An air lance has to fit a robot's standard tool flange, and go back to exactly the same place after a tool change. This part lies between flange and lance. Positions are from the flange's centre, with x along the lance's bar.

- Flange: ISO 9409-1-50-7-M6, with a 31.5 mm centring bore, M6 threads on a 50 mm circle, and a 6 mm pin at (0, 25).
- Bar: flat aluminium, 80 mm wide, from y = −55 to 25. Four M8 screws come through it at x = 18 and 78, y = 3 and −33. Two 6 mm dowels at (−26, −40) and (56, 14) locate it.
- Regulator shelf: rests on an edge at y = 52, with two M6 screws at x = −15 and 76.
- Torque about the flange: 74 N m at peak.
- It counts against the robot's payload.
- 300 a year, in wet foundry air.

The bar has to lie flat over the flange's screws, so their heads must vanish. That sets the thickness: 7.5 mm under the heads and 6.5 mm of counterbore make a plate of 14 mm.

Four of the seven M6 positions are enough. In class 12.9, tightened to 12 kN each, they hold 4 × 12 kN × 0.12 × 25 mm = 144 N m by friction, against 74. A spigot of 31.47 mm, 5 mm long, centres the plate, and the pin enters a reamed hole to set its angle.

The outline is 132 × 102 mm, wide enough to reach the bar's far screws and the shelf's edge. The M8 holes are tapped through. The one at (18, 3) would cut a notch 6 mm wide and 1.5 mm deep into the side of a round spigot, and a burr on it could jam in the flange's bore, where the play is only 0.03 mm. So the spigot has a flat there, 2 mm deep, which clears the thread by 0.3 mm. The flat's ends are rounded in the same pass of the cutter, and the other 294° of the spigot still centre the plate. The dowel holes are reamed 8 mm deep, so the bar returns to its place. Two M6 threads go 15 mm into the top edge.

It is milled from both sides in 6061-T6, because the spigot stands on one face and the counterbores on the other.

The part in CadQuery (millimetres):

```python
"""Tool adapter."""

import math
import cadquery as cq

PIPE = 9.73  # G1/8
PITCH = {3: 0.5, 4: 0.7, 5: 0.8, 6: 1, 8: 1.25, 10: 1.5, 16: 2, PIPE: 0.907}
TAP_DRILL = {3: 2.5, 4: 3.3, 5: 4.2, 6: 5, 8: 6.8, 10: 8.5, 16: 14, PIPE: 8.8}
CLEAR = {3: 3.4, 4: 4.5, 5: 5.5, 6: 6.6, 8: 9, 16: 18}
SLIP = 0.03


def polar(radius, angle):
    return radius * math.cos(math.radians(angle)), radius * math.sin(math.radians(angle))


def ring(pcd, count, start=0, at=(0, 0)):
    return [(at[0] + x, at[1] + y) for x, y in (polar(pcd / 2, start + 360 * k / count) for k in range(count))]


def grid(xs, ys):
    return [(x, y) for x in xs for y in ys]


FLANGE_BORE = 31.5
FLANGE_PIN, *FLANGE_SCREWS = ring(50, 8, 90)

ADAPTER, ADAPTER_TOP, ADAPTER_SPIGOT, ADAPTER_GRIP = 14, 52, 5, 7.5
ADAPTER_LEFT, ADAPTER_BOTTOM, ADAPTER_RIGHT, ADAPTER_CORNER = -38, -50, 94, 6
ADAPTER_SCREWS = FLANGE_SCREWS[::2]
BAR_SCREWS = grid((18, 78), (3, -33))
BAR_DOWELS = [(-26, -40), (56, 14)]  # they put the bar back in its place after a tool change
SHELF_SCREWS = grid((-15, 76), (ADAPTER / 2,))  # x and z on the top edge
SPIGOT_R = (FLANGE_BORE - SLIP) / 2
SPIGOT_X, SPIGOT_Y, SPIGOT_CORNER = 11.7, 7.2, 2  # its flat, at x = 13.7, clears the bar's nearest thread


def spigot():
    """A round spigot with a flat; short tangent lines lead from the round to the flat's corners."""
    angle = math.degrees(
        math.atan2(SPIGOT_Y, SPIGOT_X)
        + math.acos((SPIGOT_R - SPIGOT_CORNER) / math.hypot(SPIGOT_X, SPIGOT_Y))
    )
    x, y = polar(SPIGOT_R, angle)
    (dx, dy), (mx, my) = polar(SPIGOT_CORNER, angle), polar(SPIGOT_CORNER, angle / 2)
    flat = SPIGOT_X + SPIGOT_CORNER
    return (
        cq.Workplane("XY")
        .moveTo(x, -y)
        .lineTo(SPIGOT_X + dx, -SPIGOT_Y - dy)
        .threePointArc((SPIGOT_X + mx, -SPIGOT_Y - my), (flat, -SPIGOT_Y))
        .lineTo(flat, SPIGOT_Y)
        .threePointArc((SPIGOT_X + mx, SPIGOT_Y + my), (SPIGOT_X + dx, SPIGOT_Y + dy))
        .lineTo(x, y)
        .threePointArc((-SPIGOT_R, 0), (x, -y))
        .close()
        .extrude(-ADAPTER_SPIGOT)
    )


def blind_hole(d, depth, drill, drill_depth):
    """A sized hole down from the origin, with the rest of its drilling and the 118 degree point below."""
    point = drill / 2 / math.tan(math.radians(59))
    return (
        cq.Workplane("XZ")
        .polyline([
            (0, 1), (d / 2, 1), (d / 2, -depth), (drill / 2, -depth),
            (drill / 2, -drill_depth), (0, -drill_depth - point),
        ])
        .close()
        .revolve(360, (0, 0, 0), (0, 1, 0))
    )


# plate and spigot
body = (
    cq.Workplane("XY")
    .center((ADAPTER_LEFT + ADAPTER_RIGHT) / 2, (ADAPTER_BOTTOM + ADAPTER_TOP) / 2)
    .rect(ADAPTER_RIGHT - ADAPTER_LEFT, ADAPTER_TOP - ADAPTER_BOTTOM)
    .extrude(ADAPTER)
    .edges("|Z")
    .fillet(ADAPTER_CORNER)
    .union(spigot())
)

# flange screws
body = (
    body.faces(">Z").workplane(origin=(0, 0, 0))
    .pushPoints(ADAPTER_SCREWS)
    .cboreHole(CLEAR[6], 11, ADAPTER - ADAPTER_GRIP)
)

# locating pin
body = body.faces(">Z").workplane(origin=(0, 0, 0)).pushPoints([FLANGE_PIN]).hole(6)

# bar
body = body.faces(">Z").workplane(origin=(0, 0, 0)).pushPoints(BAR_SCREWS).hole(8)

# bar dowels
dowel_hole = blind_hole(6, 8, 6 - 0.2, 8 + 0.5)
for x, y in BAR_DOWELS:
    body = body.cut(dowel_hole.translate((x, y, ADAPTER)))

# shelf
shelf_hole = blind_hole(6, 15, TAP_DRILL[6], 15 + 2.5 * PITCH[6]).rotate((0, 0, 0), (1, 0, 0), -90)
for x, z in SHELF_SCREWS:
    body = body.cut(shelf_hole.translate((x, ADAPTER_TOP, z)))

result = body
```
